This is the working end of an air cylinder's piston: it bears on the bore, carries the seal and starts the end cushion. In mm: x outward from the piston body's end, z from the bore's axis.

- Bore: flat oval 38 x 24.6, hard anodised.
- Body: an oval tenon 31.7 x 18.3, 10.2 long, with an M3 thread from below at x 5.5. It is open on top, 14 wide, to let the sealing band through.
- Lip seal: 5.5 wide, 16.9 high inside its heel, to sit from x 26.
- Sealing band, 12.2 wide: flush with the bore's roof from x 25.5 outward. Inward it curves down on a 28 radius.
- Band guide: a cross bar 18.8 wide and 3 long, at x 0, z 9.7 to 11.6, to be trapped.
- Cushion: a lip seal of 8.3 bore in the cap, to be entered for the last 20 of travel. The well is 32.5 deep from the head's end face at the stop.
- Magnet 6 x 6, centred at x 13.5, y -11.6, z 3.4.
- Lift 3,300 N; air peaks of 26 bar. 6,000 a year.

The head slides on the bore and has many features at odd places, so I mould it in acetal, which makes bearing, seal groove and cushion spigot one piece.

The outside is 37.7 x 24.3 mm, leaving 0.15 mm a side. Inside it is cored to walls of about 3 mm. The socket for the tenon is parallel and only 0.03 mm larger all round, because lift passes through it; beyond it the core has 0.6° of draft.

A window, 13 mm wide, lets the band dip toward the body. Its floor follows the 28 mm curve, and a land 10 mm wide then lifts the band right into its seat just before the seal at x 26.

The spigot is 9 mm across and 26 mm long, hollow, with a rounded nose to enter the cushion seal. The magnet's pocket opens toward the tenon, which shuts it in. A notch at the inner end traps the band guide.

The part in CadQuery (millimetres):

```python
"""Piston head."""

import cadquery as cq
from math import radians, sqrt, tan

LEAD_IN, EDGE = 0.5, 0.3  # chamfers
BORE_W, BORE_H = 38, 24.6
BORE_R = BORE_H / 2
OVAL_FLAT = BORE_W - BORE_H  # every oval of piston and cap has these straight sides
SEAT_W = 12
INNER_BAND_W = SEAT_W + 0.2
DIP_FROM = 73.5
DIP_R = 28
TABLE_L = 163
WEB_L = 96
TENON_L, TENON_R, TENON_PLAY = 10.2, 9.15, 0.03  # a push fit
HEAD_SCREW_X = 5.5
HEAD_SCREW_SUNK = 0.7
HEAD_L, HEAD_R, HEAD_ROOM_R = 35.5, BORE_R - 0.15, TENON_R + TENON_PLAY
HEAD_WALL = HEAD_R - HEAD_ROOM_R
SEAL_X, SEAL_GROOVE_W, SEAL_ROOT_R, NOSE_R, GROOVE_FLARE = 26, 6.3, 8.3, 10.3, 0.2
WINDOW_W, WINDOW_L = INNER_BAND_W + 0.8, 17
LAND_W = 10  # carries the window's floor on, up to the band's seat
CUSHION_D, CUSHION_L, CUSHION_BORE, CUSHION_NOSE = 9, 26, 5, 2  # 20 mm of it work
MAGNET_D, MAGNET_L, MAGNET_AT, MAGNET_BOSS_D = 6, 6, (-11.6, 3.4), 8.6  # 4.5 mT at the position switch outside the bore
BOSS_CORES = [(5, MAGNET_AT), (3, (-11, 3))]  # diameter and place of the two steps that core the magnet's boss
MAGNET_X = TABLE_L / 2 - 20 - MAGNET_L / 2 - WEB_L / 2  # its inner end; its middle is at x 13.5
DRAFT = 0.6
RAMP_PLAY = 0.2
BRIDGE_L = 3
BRIDGE_W = 18.8


def outline(corners):
    """A closed sketch through corners (u, v, radius)."""
    points = [(u, v) for u, v, _ in corners]
    sketch = cq.Sketch().polygon(points + points[:1])
    for u, v, radius in corners:
        if radius:
            sketch = sketch.reset().vertices(cq.selectors.NearestToPointSelector((u, v, 0))).fillet(radius)
    return sketch.reset()


def round_oval(section, flat=OVAL_FLAT):
    """A section (x, radius) carried round a flat oval about the x axis."""
    start = cq.Workplane("XZ", origin=(0, -flat / 2, 0)).placeSketch(section)
    half = start.extrude(-flat).union(start.revolve(180, (0, 0, 0), (1, 0, 0)))
    return half.union(half.rotate((0, 0, 0), (1, 0, 0), 180))


def cone(at, r1, r2, length):
    """A cone along x from the magnet's inner end, at (y, z)."""
    return cq.Workplane(obj=cq.Solid.makeCone(r1, r2, length, cq.Vector(MAGNET_X, *at), cq.Vector(1, 0, 0)))


def head_room():
    """The hollow of a piston head: a parallel seat for the tenon, and draft beyond it."""
    slope = tan(radians(DRAFT))
    shoulder, front, neck = SEAL_X - HEAD_WALL, HEAD_L - HEAD_WALL, SEAL_ROOT_R - HEAD_WALL
    room = round_oval(outline([
        (0, 0, 0), (0, HEAD_ROOM_R + EDGE + 0.1, 0), (LEAD_IN, HEAD_ROOM_R, 0), (TENON_L, HEAD_ROOM_R, 0),
        (shoulder, HEAD_ROOM_R - slope * (shoulder - TENON_L), 0.8), (shoulder, neck, 1),
        (front, neck - slope * (front - shoulder), 0.8), (front, 0, 0)]))
    room = room.cut(cone(MAGNET_AT, MAGNET_BOSS_D / 2, MAGNET_BOSS_D / 2 + slope * (front - MAGNET_X), front - MAGNET_X))
    room = room.union(cone(MAGNET_AT, MAGNET_D / 2 + 0.05 + slope * MAGNET_L, MAGNET_D / 2 + 0.05, MAGNET_L))  # the tenon shuts the magnet in
    for (d, at), end in zip(BOSS_CORES, (shoulder - 1, front - 1)):
        room = room.union(cone(at, d / 2, d / 2 - slope * (end - MAGNET_X), end - MAGNET_X))
    return room


slope, tip = tan(radians(DRAFT)), HEAD_L + CUSHION_L
groove_end = SEAL_X + SEAL_GROOVE_W
shell = [(0, 0, 0), (0, HEAD_R, 0), (SEAL_X - GROOVE_FLARE, HEAD_R, 0.4), (SEAL_X, SEAL_ROOT_R, 0.3), (groove_end, SEAL_ROOT_R, 0.3),
         (groove_end + GROOVE_FLARE / 2, NOSE_R, 0.3), (HEAD_L - 1, NOSE_R, 0), (HEAD_L, NOSE_R - 1, 0), (HEAD_L, 0, 0)]
spigot = [(HEAD_L, CUSHION_BORE / 2 - slope * CUSHION_L, 0), (HEAD_L, CUSHION_D / 2 + 0.6, 0), (HEAD_L + 0.6, CUSHION_D / 2, 0.6),
          (tip - CUSHION_NOSE, CUSHION_D / 2 - slope * (CUSHION_L - CUSHION_NOSE), 2), (tip, CUSHION_D / 2 - 1, 0.3), (tip, CUSHION_BORE / 2, 0)]
head = (
    round_oval(outline(shell))
    .union(cq.Workplane("XZ").placeSketch(outline(spigot)).revolve(360, (0, 0, 0), (1, 0, 0)))
    .cut(head_room())
)

# Window for the inner band: its floor and the land lift the band right into its seat
dip_x = DIP_FROM - WEB_L / 2
land = cq.Workplane("XY", origin=(WINDOW_L, 0, HEAD_R - 1)).box(
    dip_x - WINDOW_L - 0.2, LAND_W, BORE_R - HEAD_R + 1, centered=(False, True, False))
dip_start, dip_middle = [
    (x, BORE_R - DIP_R + sqrt(DIP_R**2 - (dip_x - x) ** 2)) for x in (WINDOW_L, (WINDOW_L + dip_x) / 2)]
window = (
    cq.Workplane("XZ")
    .moveTo(0, SEAL_ROOT_R)
    .lineTo(WINDOW_L, SEAL_ROOT_R)
    .lineTo(*dip_start)
    .threePointArc(dip_middle, (dip_x, BORE_R))
    .lineTo(dip_x, SEAL_ROOT_R + BORE_R)
    .lineTo(0, SEAL_ROOT_R + BORE_R)
    .close()
    .extrude(WINDOW_W / 2, both=True)
)
bridge = cq.Workplane("XY").box(
    2 * (BRIDGE_L + RAMP_PLAY), BRIDGE_W + 2 * RAMP_PLAY, BORE_R, centered=(True, True, False))
head = head.union(land).cut(window).cut(bridge)

screw_seat = cq.Workplane(cq.Plane(origin=(HEAD_SCREW_X, 0, HEAD_SCREW_SUNK - HEAD_R), xDir=(1, 0, 0), normal=(0, 0, -1)))
head = head.cut(screw_seat.circle(6.72 / 2).extrude(HEAD_WALL))
head = head.copyWorkplane(screw_seat).cskHole(3.4, 6.72, 90, HEAD_WALL)  # for M3 to ISO 10642

result = head
```
